The painted motor cover of a die casting sprayer carries the product's name on its flat front, 352 mm long and 242 mm high. Fixing points for M4 screws are 11 and 337 mm from the cover's open end and 25 and 193 mm above its lower edge; the two near the open end pass on into the machine's frame and are undone whenever the cover comes off. Expect hot release-agent mist, wiping with rags and bare hands on the edges, at 300 pieces a year.

The plate carries no load, but it gets wet, wiped and handled, so bare stainless 304 is better than paint that would chip round the screws. It is laser-cut from 1 mm sheet, which lies flat on the cover, and its edge is brushed. At 342 × 184 mm it reaches 8 mm past the screw centres on every side. A button head 7.6 mm across then has 4.2 mm of plate outside it, and the plate still ends 3 mm short of the cover's open end. The four holes are 4.5 mm, which gives the two screws that reach the frame some play to find their threads. Corners have a 3 mm radius. The rim is broken 0.3 mm on both faces, leaving 0.4 mm of straight edge, so it doesn't cut a hand or catch a rag.

A blank plate wouldn't name the product, and print would wear off under the rags. So the name is etched into the front, 0.1 mm deep, in capitals 20 mm high. In one line it would be more than twice as long as the plate, so it stands in four.

The model, in build123d:

```python
"""Cover nameplate.

The origin is the middle of its back, 174 from the cover's open end and 109 above the cover's lower edge.
x runs toward the open end, y up, and z away from the cover.
"""

from build123d import *

SIDES = (-1, 1)
SHEET = 2
EDGE_BREAK = 0.3  # brushed off the rim on both faces
CLEAR = {3: 3.4, 4: 4.5, 5: 5.5, 6: 6.6, 8: 9, 10: 11, 12: 13.5, 16: 17.5}


def corners(a, b, centre=(0, 0)):
    return [(centre[0] + i * a, centre[1] + j * b) for i in SIDES for j in SIDES]


PLATE_T = 1
COVER_PLATE = (342, 184)
PLATE_EDGE = 8
NAME = ("LINKAGE", "SERVO SPRAYER", "FOR DIE CASTING", "MACHINES")
NAME_SIZE, NAME_PITCH, NAME_DEPTH = 28, 34, 0.1  # etched; capitals of this type size are 20 high


def flat_sheet(width, height, thickness=SHEET, radius=2, holes=(), d=CLEAR[4]):
    with BuildPart() as part:
        with BuildSketch():
            RectangleRounded(width, height, radius)
            if holes:
                with Locations(*holes):
                    Circle(d / 2, mode=Mode.SUBTRACT)
        extrude(amount=thickness)
    return part.part


def break_rim(*levels):
    """Breaks the outline's edge on a sheet's lower (0) or upper (-1) face."""
    chamfer([edge for level in levels for edge in faces().sort_by(Axis.Z)[level].outer_wire().edges()], EDGE_BREAK)


def panel(*sizes, **words):
    """A flat cover, its rim broken on both faces."""
    with BuildPart() as part:
        add(flat_sheet(*sizes, **words))
        break_rim(0, -1)
    return part.part


size = COVER_PLATE

with BuildPart() as part:
    add(panel(*size, PLATE_T, 3, corners(size[0] / 2 - PLATE_EDGE, size[1] / 2 - PLATE_EDGE)))
    with BuildSketch(Plane.XY.offset(PLATE_T)):
        for k, line in enumerate(NAME):
            with Locations((0, (1.5 - k) * NAME_PITCH)):
                Text(line, NAME_SIZE, align=(Align.CENTER, Align.CENTER))
    extrude(amount=-NAME_DEPTH, mode=Mode.SUBTRACT)

result = part.part
```
